Close the rear end of a small vacuum cylinder in a robot's gripper. The piece also brings in the vacuum, seats the return spring and carries the rear end stop.

Depths are from the cylinder's rear face:

- Bore 12.02 mm. The face around it is 15 mm high.
- An M2.5 set screw comes in from the side at 2.3 mm depth.
- The spring, 6 mm outside, must rest at 4.5 mm.
- The piston's flat face comes back to 8 mm and should land on a rubber ring of 8 mm bore and 1 mm cord. A slot across the face, 1.6 mm wide and 0.4 mm deep, lets air past the ring.
- The seal is an O-ring, 10 × 1 mm.
- Behind, a hose fitting with a 3 mm long M3 thread screws in.

The vacuum is at most 81 kPa and pulls the piece inward with 9 N; the spring pushes it out with up to 4.1 N. It must come out again for service. Needed: 300 a year.

All the features lie on one axis, so the plug is turned from 6061 bar, grooved, tapped and parted off.

A 14.5 mm head, 2 mm thick, rests on the cylinder's face and takes the vacuum's pull. Against the spring, the set screw enters a groove 2.65 mm wide and 10.6 mm across. As the groove runs all round, the plug needs no turning into place, and the screw can't raise a burr on the sliding diameter of 11.96 mm.

The O-ring's groove is 10.3 mm across. That leaves 0.86 mm for a 1 mm cord, a squeeze of 14 percent, which suits a seal that doesn't move.

At the front, an 8.4 mm nose holds the rubber ring. It stands only 0.6 mm high, so the 1 mm ring meets the piston first. The ring's bore is 8 mm, so a nose of just that size wouldn't grip it, and the ring could slip off while the piston is forward. The 0.4 mm more stretches it by 5 percent. The middle of its cord lies 0.5 mm up, still on the nose, so it stays on without glue and can be changed. A 6.4 mm pocket in the nose seats the spring at the depth asked, and the M3 hole opens into it, so air passes through the spring.

The part in FreeCAD (millimetres):

```python
"""Cylinder plug. z runs forward from the head's outer face, so the cylinder's rear face is at z = 2."""

import FreeCAD as App
import Part
from FreeCAD import Vector

EDGE = 0.5  # default chamfer; the plug's own edges are broken by 0.3
PISTON_D = 12


def corners(profile, edge=EDGE):
    """A turned section (diameter, z and perhaps its own chamfer), counter-clockwise, as radii with its outside corners chamfered."""
    points, out = [Vector(p[0] / 2, p[1], 0) for p in profile], []
    for k, here in enumerate(points):
        back, ahead = (points[k - 1] - here).normalize(), (points[(k + 1) % len(points)] - here).normalize()
        size = profile[k][2] if len(profile[k]) > 2 else edge * (here.x > 0 and ahead.cross(back).z > 0.99)
        out += [here + back * size, here + ahead * size] if size else [here]
    return [(p.x, p.y) for p in out]


def section(profile, edge=EDGE):
    points = [Vector(r, 0, z) for r, z in corners(profile, edge)]
    return Part.Face(Part.makePolygon(points + points[:1]))


SLIDING_D = PISTON_D - 0.04
SEAL_ROOT = 10.3
PLUG = [(3, 0, 0), (14.5, 0), (14.5, 2), (SLIDING_D, 2), (SLIDING_D, 3, 0), (10.6, 3), (10.6, 5.65), (SLIDING_D, 5.65, 0), (SLIDING_D, 6.6, 0), (SEAL_ROOT, 6.6), (SEAL_ROOT, 8.1), (SLIDING_D, 8.1, 0),
        (SLIDING_D, 9), (8.4, 9), (8.4, 9.6, 0), (6.4, 9.6, 0), (6.4, 6.5), (3, 6.5, 0)]  # the nose, 8.4 across, stretches the rubber ring's bore of 8

plug = section(PLUG, 0.3).revolve(Vector(0, 0, 0), Vector(0, 0, 1), 360)

result = plug
Part.show(result)
```
